A pool cleaner has two identical pumps, so we need 120,000 impellers a year. Each lifts water straight up through a short shroud.

Datum: the top of the lower washer, on the shaft's axis.
- Shaft: 3.17 mm with a flat 1.1 mm from the axis, up to z = 10; above that an M3 thread with the same flat, ending at z = 17.
- Clamping: washers 7 mm across below and above, and a lock nut that pulls with about 500 N.
- Shroud: bore 45.4 mm at z = 1, opening to 45.6 mm at z = 15.

Duty is 5 m³/h at 1.4 kPa and 3,500 rpm, clockwise seen from above. The motor gives 35 mN·m rated and 55 mN·m at the current limit. Fine grit passes now and then, and the water is chlorinated. Keep it in balance, because the motor's plain bushes carry it.

High flow at 1.4 kPa calls for a propeller. With a 44 mm diameter, a 10 mm hub and 27 mm pitch, it would move 1,442 mm² x 27 mm x 58.3 rev/s = 8.2 m³/h without slip, so 5 m³/h leaves room for losses. The tips clear the shroud by 0.7 to 0.8 mm.

Three blades of 96° cover 288°. They don't overlap when seen from above, so a two-part mould opens straight, without slides. For this the hub is a plain 10 mm cylinder. If it tapered 1° both ways from mid-height, there would be undercuts of 0.05 mm under and over the blades' ends, because the blades meet it up to 2.75 mm higher and lower. So short a face shrinks away from the steel and needs no draft. Blades are 1.7 mm thick, measured along the axis, with rounded tip corners.

Glass-filled nylon is stiff and stands the clamping: 500 N on the 30 mm² under a washer is about 17 MPa. At a friction factor of 0.2, one clamped face holds some 0.25 N·m against the motor's 0.055. Wet nylon relaxes, so the straight bore also has a flat that drives if the clamping fades.

The hub is 11 mm long, a little longer than the shaft's seat, so the nut clamps plastic and not the step.

The part in CadQuery (millimetres):

```python
"""Impeller."""

import math
import cadquery as cq

SHAFT_SEAT_D = 3.17
SHAFT_FLAT = 1.1
IMPELLER_D = 44
HUB_D = 10
HUB_H = 11
BLADES, BLADE_ARC, BLADE_PITCH, BLADE_T = 3, 96, 27, 1.7


def blade(start, end, r0, r1, below, above):
    """A stretch of screw surface, from so far below it to so far above."""
    sections = []
    for k in range(9):
        angle = start + (end - start) * k / 8
        z = HUB_H / 2 + BLADE_PITCH * angle / 360
        points = [(r0, 0, z - below), (r1, 0, z - below), (r1, 0, z + above), (r0, 0, z + above)]
        section = cq.Wire.makePolygon([cq.Vector(*p) for p in points], close=True)
        sections.append(section.rotate(cq.Vector(0, 0, 0), cq.Vector(0, 0, 1), angle))
    return cq.Workplane(obj=cq.Solid.makeLoft(sections))


def make_impeller():
    r = IMPELLER_D / 2
    x, y = r * math.cos(math.radians(BLADE_ARC / 2)), r * math.sin(math.radians(BLADE_ARC / 2))
    plan = (
        cq.Workplane("XY", origin=(0, 0, -1))
        .moveTo(x, -y)
        .threePointArc((r, 0), (x, y))
        .lineTo(x * 0.18, y * 0.18)
        .lineTo(x * 0.18, -y * 0.18)
        .close()
        .extrude(HUB_H + 2)
        .edges("|Z")
        .edges(">X")
        .fillet(6)
    )
    one = blade(-BLADE_ARC / 2 - 4, BLADE_ARC / 2 + 4, 3, r + 1, BLADE_T / 2, BLADE_T / 2).intersect(plan)

    impeller = cq.Workplane("XY").circle(HUB_D / 2).extrude(HUB_H)  # no draft, which would leave undercuts at the blades' ends
    for k in range(BLADES):
        impeller = impeller.union(one.rotate((0, 0, 0), (0, 0, 1), 360 / BLADES * k))

    # straight bore with a flat
    bore_r = (SHAFT_SEAT_D + 0.03) / 2
    flat = SHAFT_FLAT + 0.02
    half = math.sqrt(bore_r**2 - flat**2)
    bore = (
        cq.Workplane("XY", origin=(0, 0, -1))
        .moveTo(flat, half)
        .threePointArc((-bore_r, 0), (flat, -half))
        .close()
        .extrude(HUB_H + 2)
    )
    return impeller.cut(bore)


result = make_impeller()
```
